A coreless motor in a small servo drives its gear train through this pinion, at up to 43,000 rpm and 4.3 mN m. Measured from the motor's front face, the 0.7 mm shaft ends at 1.5 mm, the motor's nose ends at 0.5, and the driven wheel lies from 0.95 to 1.5 mm, on an axis 2.7 mm away; it has 26 teeth of module 0.15 at 20 degrees, shifted inward by 0.35 module. The pinion is fitted first and must then pass a 2 mm hole. We need 30,000 a year, and our hobs start at module 0.3.

The centre distance fixes ten teeth: 2 x 2.7 / 0.15 - 26. They are shifted outward by 0.35 module to match the wheel, which also thickens their feet. The tips are then 1.9 mm across and pass the 2 mm hole.

Module 0.15 is too fine for our hobs, so I mould the pinion from steel powder. It is 0.9 mm long, more than the wheel's face, for a longer grip on the shaft.

The bore is sized to 0.69 mm, a press fit of 0.01. At these sizes that stretches the bore by up to 2%, which soft steel follows and a hardened case might not, so the pinion is left soft. The teeth allow it: 4.3 mN m at 0.75 mm is under 6 N. Between bore and tooth root there is 0.27 mm of steel. A 0.15 mm chamfer leads the shaft in.

The model, in build123d:

```python
"""Motor pinion. z = 0 is its end toward the motor, 0.6 mm in front of the motor's front face."""

import math
from collections import namedtuple
from functools import cache
from build123d import *

EDGE_BREAK = 0.15
MOTOR_SHAFT_D, MOTOR_PINION_PRESS = 0.7, 0.01
MOTOR_PINION_FACE = 0.9
Mesh = namedtuple("Mesh", "module pinion wheel z face backlash")
MESHES = (
    Mesh(0.15, 10, 26, 14.35, 0.55, 0.025),
    Mesh(0.15, 9, 31, 16.1, 0.8, 0.025),
    Mesh(0.15, 10, 45, 17.35, 1.4, 0.025),
    Mesh(0.25, 10, 30, 15.1, 1.95, 0.025),
    Mesh(0.3, 11, 26, 11, 3.9, 0.015),
)
PRESSURE_ANGLE, SHIFT = 20, 0.35  # pinions are shifted out and wheels in, and the backlash comes off the wheels
UP = (Align.CENTER, Align.CENTER, Align.MIN)


def polar(radius, degrees, origin=(0, 0)):
    return (origin[0] + radius * math.cos(math.radians(degrees)), origin[1] + radius * math.sin(math.radians(degrees)))


def tip_radius(module, teeth, shift):
    return module * (teeth / 2 + 1 + shift)


@cache
def toothed(module, teeth, shift, backlash=0):
    """A spur gear, one tooth on +x. Each root is one arc that is tangent to both involute flanks."""
    angle, pitch = math.radians(PRESSURE_ANGLE), 360 / teeth
    base = module * teeth / 2 * math.cos(angle)
    tip = tip_radius(module, teeth, shift)
    root = tip - 2.25 * module
    at_base = (math.pi / 2 + 2 * shift * math.tan(angle) - backlash / module) / teeth + math.tan(angle) - angle

    def flank(radius):
        """Half the tooth's angle and the flank's lean at that radius; inside the base circle the flank is radial."""
        lean = math.acos(min(base / radius, 1))
        return at_base - math.tan(lean) + lean, lean

    # The flank's foot lies where the root arc just reaches the root circle
    foot = root + module / 2
    for _ in range(12):
        half, lean = flank(foot)
        gap = math.pi / teeth - half
        foot += root - foot * (math.cos(gap) - math.sin(gap) * math.tan((math.pi / 2 - gap - lean) / 2))
    radii = [foot + (tip - foot) * share for share in (0, 0.1, 0.2, 0.35, 0.5, 0.75, 1)]
    points = [(r, math.degrees(flank(r)[0])) for r in radii]
    with BuildSketch(mode=Mode.PRIVATE) as gear:
        with BuildLine():
            for middle in (tooth * pitch for tooth in range(teeth)):
                rising, falling = ([polar(r, middle + side * half) for r, half in points] for side in (-1, 1))
                Spline(*rising)
                ThreePointArc(rising[-1], polar(tip, middle), falling[-1])
                Spline(*reversed(falling))
                ThreePointArc(falling[0], polar(root, middle + pitch / 2), polar(foot, middle + pitch - points[0][1]))
        make_face()
    return gear.sketch


def pinion_sketch(mesh):
    return toothed(mesh.module, mesh.pinion, SHIFT)


bore = (MOTOR_SHAFT_D - MOTOR_PINION_PRESS) / 2
with BuildPart() as pinion:
    extrude(pinion_sketch(MESHES[0]), MOTOR_PINION_FACE)
    Cylinder(bore, MOTOR_PINION_FACE, align=UP, mode=Mode.SUBTRACT)
    Cone(bore + EDGE_BREAK, bore, EDGE_BREAK, align=UP, mode=Mode.SUBTRACT)

result = pinion.part
```
